Job: lock the long leg of a padlock's shackle, so that sawing the bow doesn't free it. Coordinates start at the body's centre, y up, with z forward from the base plate.

The bolt slides on that plate under a ceiling at z = 1.55, guided by 2.5 mm pins at (−11.5, 0.5), (−7.7, 8) and (10.3, 7.5). It opens 3.0 mm to the left. A link in the same layer moves it: pivot (1.25, 5.1), hub radius 3, and a 2.6 mm round knob that swings at 4.22 mm radius from x = 2.75 to −0.25 and never rises above y = 10.14. The link's 6 mm wide fork reaches 6.1 mm below the pivot.

The 5.6 mm leg is at x = 11, z = 6.1, notched 2 mm deep on its inner side from y = 14.05 to 15.95. If the shackle is pushed home turned aside, the bolt mustn't enter. Pull: 735 N upward, taken by a shelf with its underside at y = 16.0 that ends at x = 7.9. Cover at z = 10.6. 300,000 a year.

The link sits in the middle of this bolt's layer, so the plate arches over it. Its underside at y = 8.4 clears the hub by 0.3 mm. A jaw 2.7 mm wide, with its roof at y = 10.3, takes the knob.

A bent head carries the nose forward to the leg. It enters by 1.8 mm and clears by 1.2 when open. The nose starts right after the bend, 1.8 mm behind the leg's axis, and runs past the leg in front. A notch that is turned aside therefore meets its corner and keeps it out.

At 5.47 mm wide and 1.5 thick, the nose sees 735 × 1.4 / 2.05 mm³ ≈ 500 MPa. Soft steel would bend, so I choose C45, bent first, then hardened to 48 HRC and zinc plated. At that hardness, hydrogen from the plating bath can crack the nose under a pull, so the bolts must be baked at about 200 °C for some 18 hours, starting within 4 hours of plating.

The head rises 0.1 mm to the shelf, while the 2.75 mm slots leave 0.125 below the pins. The pull thus reaches the shelf first.

The part in CadQuery (millimetres):

```python
"""Second bolt. Holds the heel. It arches over the link, whose knob stands in its jaw."""

import cadquery as cq

WALL = 1
PLAY, END_FLOAT = 0.05, 0.4
RIVET_H = 0.6
BASE_T = 1
BOLT_T = 1.5
CODE = (4.8, 6.8, 3.8, 2.8, 3.8, 5.8)  # the key's lever steps from its axis, tip first
LAYER_PLAY = END_FLOAT / (2 * len(CODE) + 3)
BASE_Z = WALL + RIVET_H
DECK_Z = BASE_Z + BASE_T
SECOND_Z = DECK_Z + LAYER_PLAY
SHELF_Y = 16.5
SHELF_W = 15.8
PIN_D = 2.5
THROW, HEEL_THROW, STUMP_X, STUMP_Y = 3.5, 3, -0.5, 0.5  # the bolts' travel with every part centred, and where the stump stands locked
STUMP_MID = (STUMP_X + THROW / 2, STUMP_Y)
LEVER_PIN, SPRING_PIN, LINK_PIN, GUIDE_PIN = (-11.5, STUMP_Y), (-7.7, 8), (STUMP_MID[0], 5.1), (10.3, 7.5)
BOLT_BEND_R = 1.5 * BOLT_T
SLOT_PLAY, SHELF_PLAY = 0.25, 0.1  # a pulled bolt floats up to the shelf before it bears on its pins
HEAD_X, NOSE_X, NOSE_R, HEAD_REACH = 3.4, 10, 0.5, 12.4  # a head's inner edge, and its nose
HEAD_Y = SHELF_Y - BASE_T / 2 - SHELF_PLAY - BOLT_T / 2
HEADS = {side: (side * (SHELF_W / 2 + HEAD_X) / 2, SHELF_W / 2 - HEAD_X, HEAD_Y, 1) for side in (-1, 1)}
BOLT_TOP = HEAD_Y - BOLT_T / 2 - BOLT_BEND_R
KNOB_D = 2.6
LINK_PLAY = 0.1
JAW_Y, JAW_TOP = 8.4, 10.3  # the second bolt's notch for the link's knob


def flange(x, width, y, way, reach, t, r):
    """A flange bent forward from a plate's upper (way 1) or lower edge, with the middle of its sheet at y."""
    root, bend = y - way * (r + t), y - way * (r + t / 2)
    outer, inner = y + way * t / 2, y - way * t / 2
    return (
        cq.Workplane("YZ", origin=(x, 0, 0))
        .moveTo(root, 0)
        .lineTo(bend, 0)
        .tangentArcPoint((outer, r + t), relative=False)
        .lineTo(outer, reach)
        .lineTo(inner, reach)
        .lineTo(inner, r + t)
        .tangentArcPoint((bend, t), relative=False)
        .lineTo(root, t)
        .close()
        .extrude(width / 2, both=True)
    )


def bolt(plate, pins, side, throw, z):
    """A bolt as it stands locked: a plate with a slot on each pin, and a bent head whose nose points to that side.
    The nose begins right after the bend, so the heel's reaches behind the leg's axis and can't enter a notch that is swung aside."""
    nose = BOLT_T + BOLT_BEND_R + NOSE_R + PLAY
    slots = (
        cq.Workplane()
        .pushPoints([(x + side * throw / 2, y) for x, y in pins])
        .slot2D(throw + PIN_D + SLOT_PLAY, PIN_D + SLOT_PLAY)
        .extrude(BOLT_T)
    )
    nose_block = cq.Workplane(origin=(side * (HEAD_X + NOSE_X) / 2, HEAD_Y, nose)).box(
        NOSE_X - HEAD_X, BOLT_T, HEAD_REACH - z - nose, centered=(True, True, False)
    )
    return (
        plate.cut(slots)
        .union(flange(*HEADS[side], HEAD_REACH - z, BOLT_T, BOLT_BEND_R))
        .union(nose_block)
        .edges("|Y")
        .edges(cq.selectors.NearestToPointSelector((side * SHELF_W / 2, HEAD_Y, nose)))
        .fillet(NOSE_R)
    )


left, right = (LINK_PIN[0] + HEEL_THROW / 2 + s * (KNOB_D + LINK_PLAY) / 2 for s in (-1, 1))
jaw = [(left, JAW_Y), (left, JAW_TOP), (right, JAW_TOP), (right, JAW_Y)]
rounded = [(-9, BOLT_TOP), (-14.8, 3), (-14.8, -2.7), (-5.6, -2.7), (-1, JAW_Y), (5.9, JAW_Y), (8.8, 4.3), (16.5, 4.3), (16.5, 9), (13, BOLT_TOP)]
upright = cq.selectors.ParallelDirSelector(cq.Vector(0, 0, 1))
in_jaw = cq.selectors.BoxSelector((left - 0.1, JAW_Y - 0.1, 0), (right + 0.1, JAW_TOP + 0.1, BOLT_T))
plate = (
    cq.Workplane()
    .polyline(rounded[:5] + jaw + rounded[5:])
    .close()
    .extrude(BOLT_T)
    .edges(upright - in_jaw)
    .fillet(1.5)
    .edges(upright & in_jaw)
    .fillet(0.5)
)

result = bolt(plate, (LEVER_PIN, SPRING_PIN, GUIDE_PIN), 1, HEEL_THROW, SECOND_Z)
```
